Two flat motor leads cross a robot's wrist joint as a coil. This part turns with the wrist and winds the coil's inner end through 260°.

Distances are along the joint's axis, outward from a sleeve's free end.
- Sleeve: 22 mm outside, 18 mm bore. Key 3 mm wide and 1.5 high, ending at −8. Two windows through its wall, 11.7 mm wide, 90° from the key, from −14 to −11. A rubber insert, pressed into the bore from −11 to −1, holds the leads.
- A fixed 28 mm bore surrounds it up to +14.5.
- The coil's drum: floor at +14.5, wall radius 36 mm, and a lip from +23.5 to +24.7 that leaves radius 26 open.
- A cover: radius 26.5 mm inside, ending at +33.8.
- Leads: each 8.5 × 2 mm, face to face, centred at +19. They come up through the sleeve behind a 15 mm plug.
- Grip the leads without a bend under 6 mm radius. Moving turns need 14 mm or more.
- It must come off undamaged. 300 a year.

Snap fingers, a curved slot and a spiral hub in one small piece suit sintered PA12. It needs no mould, and it is tough and kind to cable jackets.

The shank slips 14 mm over the sleeve. Its outside of 25.8 mm runs 1.1 mm clear of the fixed bore. A keyway carries the turning. Two fingers, 13 mm long and 1.8 thick, snap 0.5 mm barbs into the windows. Pressed from inside the sleeve, with the leads' insert drawn out first, they let go again.

The hub begins at 14 mm radius and rises to 19.2. The step equals both leads plus 1.2 mm, so the second turn passes over the start of the first without a kink.

A curved slot, 3.6 mm wide, leads from the bore to the hub's surface. It squeezes the 4 mm pair by 10 %, and its tighter wall has a radius of 6.2 mm. The 18 mm bore passes the plug.

A 1.5 mm flange of 24.5 mm radius keeps the inner turns in place. It is cut open where the leads are pressed in.

CAD program (CadQuery, mm):

```python
"""Lead reel. y runs outward along the joint's axis; the sleeve's free end, from which the brief counts, lies at y = 51."""

import cadquery as cq

J5_SLEEVE, J5_SLEEVE_SEAT = (22, 18, 20), (50, 31)  # turns with the wrist inside the fixed bore: outside, bore, length; its seat's diameter, and the y at which it begins
J5_SLEEVE_KEY = (3, 6)
FLAT_WIDTH, FLAT_THICK, FLAT_SLOT, COIL_Y = 8.5, 2, 3.6, 70  # each lead; the slot that pinches the pair; the y of the pair's middle
COIL_WALL = 1.2
REEL_R, REEL_TOP, REEL_FLANGE_R = 14, 75, 24.5  # the reel's hub, where it ends, and the flange on it
REEL_SHANK, REEL_WALL, REEL_PLAY = 14, 1.8, 0.2  # so far its shank goes over the sleeve
REEL_FINGERS, REEL_SLIT, REEL_BARB = (64, 13), 1, (0.5, 2.8)  # two snap fingers in the shank: arc and length; their barbs: depth and length
COIL_RADII = (REEL_R + FLAT_THICK, 18.5, 22, 23, 26.5, 27.5)
GUIDE_WALL = 1.5


def side(y, x=0, z=0):
    """The plane across the joint's axis at y, drawn in x and z; it faces -y."""
    return cq.Workplane("XZ", origin=(x, y, z))


def turned(profile, angle=360):
    """Revolves (radius, y) points about the joint's axis."""
    return cq.Workplane("XY").polyline(profile).close().revolve(angle, (0, 0, 0), (0, 1, 0))


def block(x, y, z):
    """A block between pairs of coordinates."""
    return cq.Workplane("XY", origin=(x[0], y[0], z[0])).box(x[1] - x[0], y[1] - y[0], z[1] - z[0], centered=False)


(outside, bore, length), (arc, long), (deep, high) = J5_SLEEVE, REEL_FINGERS, REEL_BARB
seat, r, crest = J5_SLEEVE_SEAT[1] + length, (outside + REEL_PLAY) / 2, REEL_R + 2 * FLAT_THICK + COIL_WALL
mouth, face, tip = seat - REEL_SHANK, REEL_TOP + GUIDE_WALL, outside / 2 - deep
barb = [(r + 0.5, mouth), (tip, mouth + high - deep), (tip, mouth + high), (r + 0.5, mouth + high)]

# the hub is a snail, which lifts the second turn over the start of the first
part = (
    side(REEL_TOP)
    .moveTo(0, -REEL_R)
    .threePointArc((-REEL_R, 0), (0, REEL_R))
    .threePointArc(((REEL_R + crest) / 2, (REEL_R - crest) / 2), (0, -crest))
    .close()
    .extrude(FLAT_WIDTH)
)
part = part.union(side(face).circle(REEL_FLANGE_R).extrude(GUIDE_WALL))

# the shank, with its barbs, slits and keyway; the bore passes the leads' plug
part = part.union(side(REEL_TOP).circle(r + REEL_WALL).extrude(REEL_TOP - mouth))
part = part.cut(turned([(0, mouth), (r + 0.5, mouth), (r, mouth + 0.5), (r, seat), (bore / 2, seat), (bore / 2, face), (0, face)]))
for middle in (-90, 90):
    part = part.union(turned(barb, arc).rotate((0, 0, 0), (0, 1, 0), -(middle + arc / 2)))
for out in (-1, 1):
    part = part.cut(side(mouth + long).transformed(rotate=(0, 0, out * arc / 2)).rect(REEL_SLIT, 2 * REEL_R).extrude(long))
half = J5_SLEEVE_KEY[0] / 2 + REEL_PLAY
part = part.cut(block((-REEL_R, 0), (mouth, mouth + J5_SLEEVE_KEY[1] + 1), (-half, half)))

# the slot that grips the coil's inner end; the flange is open where the leads are pressed into it
outer, inner = (COIL_RADII[0] + FLAT_SLOT) / 2, (COIL_RADII[0] - FLAT_SLOT) / 2
slot = (
    side(face, z=-COIL_RADII[0] / 2)
    .moveTo(0, -outer)
    .threePointArc((outer, 0), (0, outer))
    .lineTo(0, inner)
    .threePointArc((inner, 0), (0, -inner))
    .lineTo(-REEL_FLANGE_R, -inner)
    .lineTo(-REEL_FLANGE_R, -inner - REEL_FLANGE_R)
    .lineTo(0, -inner - REEL_FLANGE_R)
    .close()
    .extrude(face - COIL_Y + FLAT_WIDTH / 2)
)
result = part.cut(slot)
```
